- Keeps silt away from the rubber lip seal of a crawler's wheel shaft.
- Distances run outwards from the end face of the fixed boss that holds the seal.
- Boss: 30 mm diameter, from −9 to 0. At −9 it meets the flat gear cover.
- Shaft: 14.98 mm diameter, hard and smooth, free from 0 to 8. The wheel's hub begins at 8.
- The wheel's hollow is 56 mm across at −8 and narrows to 44 mm at 8.
- The shaft turns at up to 85 rpm in both directions.
- Works in gritty water down to 10 m, packed with grease. It carries no load, and must come off when the seal is renewed.
- Six per crawler, 720 a year.

A second rubbing seal would wear in the same grit, so I use a labyrinth: a cup that turns with the shaft and reaches back over the fixed boss. Silt has to travel along the skirt and then inwards across the boss's face, through grease all the way.

The cup is 31 mm inside, which leaves 0.5 mm round the 30 mm boss, and its floor also stands 0.5 mm off the end face. The skirt overlaps the boss by 8 mm and stops 1 mm short of the gear cover. With a 2 mm wall it is 35 mm across, well inside the wheel's hollow.

It is turned from acetal rod, cup and bore in one chucking so that the gap runs true. Acetal hardly swells in water, so the gap keeps its width. The floor is 7.5 mm thick to grip the shaft. The bore of 14.86 mm gives 0.12 mm of interference, which holds the cup without a fastener and still lets it be drawn off.

CAD program (build123d, mm):

```python
"""Grit shield. A cup that turns with the wheel. With the cover's boss it makes a labyrinth, packed with grease, that keeps silt off the outer seal.
Z runs outwards from the skirt's open end, so the boss's end face lies at z = 8."""

from build123d import *

LEAD_IN = 0.5
WHEEL_Y = 60
HUB_START = 16
AXLE_LAND = 14.92
BEARING_6902 = (15, 28, 7, 19.2)
AXLE_SEAL = (15, 25, 6)
SEAL_WEB = 2
WEB_Z = BEARING_6902[2] + 1 + AXLE_SEAL[2]
SEAL_BOSS, BOSS_TOP, SHIELD_GAP, SHIELD_WALL = 30, WEB_Z + SEAL_WEB + AXLE_SEAL[2], 0.5, 2  # the boss reaches into the wheel, and the grit shield's skirt turns round it
SIDE_Y = 46


def outline(points):
    """A closed sketch through (a, b) points; (a, b, radius) reaches its point by an arc."""
    with BuildSketch() as sketch:
        with BuildLine():
            for start, end in zip(points, [*points[1:], points[0]]):
                if len(end) == 3:
                    RadiusArc(start[:2], end[:2], end[2])
                else:
                    Line(start[:2], end)
        make_face()
    return sketch.sketch


SHIELD_BORE, SHIELD_CUP, SHIELD_FLOOR = AXLE_LAND / 2 - 0.03, SEAL_BOSS / 2 + SHIELD_GAP, SIDE_Y + BOSS_TOP + SHIELD_GAP - WHEEL_Y
SHIELD_PROFILE = [(SHIELD_BORE, SHIELD_FLOOR + LEAD_IN), (SHIELD_BORE + LEAD_IN, SHIELD_FLOOR), (SHIELD_CUP, SHIELD_FLOOR), (SHIELD_CUP, LEAD_IN), (SHIELD_CUP + LEAD_IN, 0),
                  (SHIELD_CUP + SHIELD_WALL, 0), (SHIELD_CUP + SHIELD_WALL, HUB_START - 2), (SHIELD_CUP, HUB_START), (SHIELD_BORE, HUB_START)]
profile = SHIELD_PROFILE

with BuildPart() as part:
    revolve(Plane.XZ * outline(profile), Axis.Z)

result = part.part
```
